This is the rear end of a welded equipment cart; it carries the table above and closes the back. It stands on the deck, flush with the deck's rear edge, and meets the table frame 636 mm higher. Two 40 mm square rails, their outer faces 796 mm apart, run forward under the frame from 100 mm ahead of the rear face.

Heights are from the deck, y from the middle. A mains inlet of 58 mm diameter sits at y 220, height 348, with M6 screws 41 mm above and below. A bracket takes M6 screws at y ±200, height 243. Cable grommets for 28 mm holes sit at height 548, y ±30 and ±90; at height 188, y 290 and 335; and at height 123, y 364. The load is at most 5 kN down, plus a 300 N sideways push. Build rate: 60 a year.

One folded sheet does the work of a panel and two posts. I use 2.5 mm S235, laser-cut with every opening in the same cut, then bent twice. The web is 796 mm wide and 636 mm high, and a 100 mm return at each side forms a corner post. The returns end where the side rails begin, so rail and post butt together with their outer faces flush for welding.

Strength is no issue: 5 kN on about 2,480 mm² of section is 2 MPa. The sheet's worth is in shear, since a full web can't rack sideways as an open frame of posts would.

The inlet's hole is 59 mm, 0.5 mm clear all round, and the M6 holes are 6.6 mm. The outermost grommet hole ends 15 mm short of the bend, so it isn't drawn out of round. One return has four spare 5.5 mm holes for accessories.

CAD program (OpenSCAD, mm):

```openscad
// Back wall.

$fn = 96;

DECK_Z = 252;
WALL_Y = 398;
WALL_T = 2.5;
POST_W = 100;
REAR_POST_HOLES = [for (x = [24, 76], z = [555, 595]) [x, z]];  // spare holes for accessories: from the cart's end, and over the floor
TABLE_Z = 970;
TABLE_T = 2;
TUBE_H = 80;
FRAME_Z = TABLE_Z - TABLE_T - TUBE_H / 2;
FRAME_LOW = FRAME_Z - TUBE_H / 2;
LINE_HOLE = 28;
LINE_YS = [-90, -30, 30, 90];
STAY_Z = 470;
STAY_SCREW_Y = 200;
RUN_Z = 800;
INLET = [220, 600];
INLET_D = 58;
INLET_SCREW = 41;
REAR_ENTRIES = concat([[290, 440], [335, 440], [364, 375]], [for (y = LINE_YS) [y, RUN_Z]]);  // feeder's leads, gas, filler conduit, lines to the table
CLEAR_5 = 5.5;
CLEAR_6 = 6.6;
eps = 0.1;

STAY_SCREWS = [for (s = [-1, 1]) [s * STAY_SCREW_Y, STAY_Z + 25]];
INLET_SCREWS = [for (s = [-1, 1]) [INLET[0], INLET[1] + s * INLET_SCREW]];

// Outline of the bent sheet, set in from its outer faces, running on past the posts' ends.
module outline(inset, r) {
    offset(r = r)
        translate([-2 * POST_W, -WALL_Y + inset + r])
            square([2 * POST_W - inset - r, 2 * (WALL_Y - inset - r)]);
}

// The web stands on x = 0; the two returns are the corner posts.
module end_wall() {
    linear_extrude(FRAME_LOW - DECK_Z)
        intersection() {
            translate([-POST_W, -WALL_Y]) square([POST_W, 2 * WALL_Y]);
            difference() {
                outline(0, 2 * WALL_T);
                outline(WALL_T, WALL_T);
            }
        }
}

// Holes through the web, at [y, z] over the floor.
module web_holes(d, spots) {
    for (p = spots)
        translate([-WALL_T - eps, p[0], p[1] - DECK_Z])
            rotate([0, 90, 0])
                cylinder(d = d, h = WALL_T + 2 * eps);
}

// Holes through the post at -y, at [distance from the cart's end, z over the floor].
module post_holes(d, spots) {
    for (p = spots)
        translate([-p[0], -WALL_Y - eps, p[1] - DECK_Z])
            rotate([-90, 0, 0])
                cylinder(d = d, h = WALL_T + 2 * eps);
}

difference() {
    end_wall();
    web_holes(CLEAR_6, concat(STAY_SCREWS, INLET_SCREWS));
    web_holes(LINE_HOLE, REAR_ENTRIES);
    web_holes(INLET_D + 1, [INLET]);
    post_holes(CLEAR_5, REAR_POST_HOLES);
}
```
